- Front wall of an outdoor zoom camera's housing. It holds the window, two lamps and a wiper drive.
- Datum: the middle of the outer face; depths run inward.
- Housing: an octagon 122 wide and 126 high, with M3 threads 54 to each side and 28 up and down. A gasket lies between.
- Window: 51 across for 3.2, then a flange 60 across and 3 thick, sealed by a 57 × 1.5 O-ring. Behind it come a 0.8 heater and a 3 mm plastic ring, 62.8 across, pressed by a flat bracket that screws to this part 35 to each side and 20 up and down.
- The 6 W heater must warm the glass, not the housing.
- Wiper: shaft 6 mm, 49 below the middle, with a 1.5 mm O-ring. Its drive has ears 17 to each side, behind. The blade sweeps window and face.
- Lamps: 20 across, 6 deep, facing forward above the window, wired from behind.
- Rain, ice, -25 to 50 °C. 150 a year.

Pockets on both sides with close depths make this a milled part, from 10 mm 6061 plate. The outline follows the housing.

The window enters from behind and ends flush, so the wiper runs over glass and metal without a step. A lip 2 mm thick holds the O-ring in a gap of 1.2, which squeezes its 1.5 mm cord by a fifth.

Heat decides the bore. It is 60.4 for the front part, where it guides only 0.8 mm of the glass's rim, and 63 behind, which leaves air round the rest. Heater and plastic ring then end level with the plate's back, ready for the bracket.

The lamps sit in pockets 20.2 across and 6 deep, 19.5 to each side and 49 up, with 4 mm holes for their wires. These holes open into the housing, so the lamps are glued in all round to keep the rain out. The wiper's shaft passes a 6.1 mm hole with its O-ring seat behind.

Threads for bracket and wiper drive stop about 2 mm short of the front, so they cannot leak. Four countersunk M3 screws hold the plate.

CAD program (OpenSCAD, mm):

```openscad
// Zoom face.

$fn = 192;
eps = 0.01;

function corners(x, y) = [for (i = [-1, 1], j = [-1, 1]) [i * x, j * y]];
function pair(x, y = 0) = [[-x, y], [x, y]];

// M3 screws
SCREW = 3;
PITCH = 0.5;
CLEAR = 3.4;

OCTAGON = [[29, -63], [61, -31], [61, 31], [29, 63]];  // right half
OCTAGON_R = 3;
FACE_T = 10;
CAMERA_SCREWS = corners(54, 28);
WINDOW_D = 52;
WINDOW_FLANGE = 60;
WINDOW_NOSE = 3.2;
WINDOW_PILOT = 0.8;
WINDOW_ROOM = 63;
LED_D = 20;
LED_H = 6;
LED_SPOTS = pair(19.5, 49);
WIPER_SPOT = [0, -49];
WIPER_SHAFT = 6;
WIPER_EARS = 17;
SLED_SCREWS = corners(35, 20);
WIPER_SCREWS = pair(WIPER_EARS, WIPER_SPOT[1]);

// A whole outline from its right half.
function mirrored(half) = concat(
    [for (i = [len(half) - 1 : -1 : 0]) [-half[i][0], half[i][1]]],
    half
);

module at(spots) {
    for (spot = spots) translate(spot) children();
}

// Holes down from the front, z = 0.
module front_holes(spots, d, depth) {
    at(spots) translate([0, 0, -depth]) cylinder(d = d, h = depth + eps);
}

// Holes up from the back, z = -FACE_T.
module back_holes(spots, d, depth) {
    at(spots) translate([0, 0, -FACE_T - eps]) cylinder(d = d, h = depth + eps);
}

module through_holes(spots, d) {
    front_holes(spots, d, FACE_T + eps);
}

// Blind threads, with the tap drill's hole beyond them.
module tapped(spots, depth) {
    back_holes(spots, SCREW, depth);
    back_holes(spots, SCREW - PITCH, depth + 2.5 * PITCH);
}

// For ISO 10642 screws.
module countersunk(spots) {
    sink = 1.12 * SCREW - CLEAR / 2;
    at(spots) translate([0, 0, -sink])
        cylinder(r1 = CLEAR / 2, r2 = 1.12 * SCREW + eps, h = sink + eps);
    through_holes(spots, CLEAR);
}

module thermal_face() {
    difference() {
        translate([0, 0, -FACE_T])
            linear_extrude(FACE_T)
                offset(r = OCTAGON_R) offset(delta = -OCTAGON_R)
                    polygon(mirrored(OCTAGON));
        countersunk(CAMERA_SCREWS);
        through_holes([[0, 0]], WINDOW_D);
        back_holes([[0, 0]], WINDOW_FLANGE + 0.4, FACE_T - WINDOW_NOSE + 1.2);  // the O-ring is squeezed to 1.2
        back_holes([[0, 0]], WINDOW_ROOM, FACE_T - WINDOW_NOSE - WINDOW_PILOT);
        tapped(SLED_SCREWS, 6.5);
    }
}

module zoom_face() {
    difference() {
        thermal_face();
        front_holes(LED_SPOTS, LED_D + 0.2, LED_H);
        through_holes(LED_SPOTS, 4);
        through_holes([WIPER_SPOT], WIPER_SHAFT + 0.1);
        back_holes([WIPER_SPOT], WIPER_SHAFT + 2.4, 2);  // for the O-ring
        tapped(WIPER_SCREWS, 6.5);
    }
}

zoom_face();
```
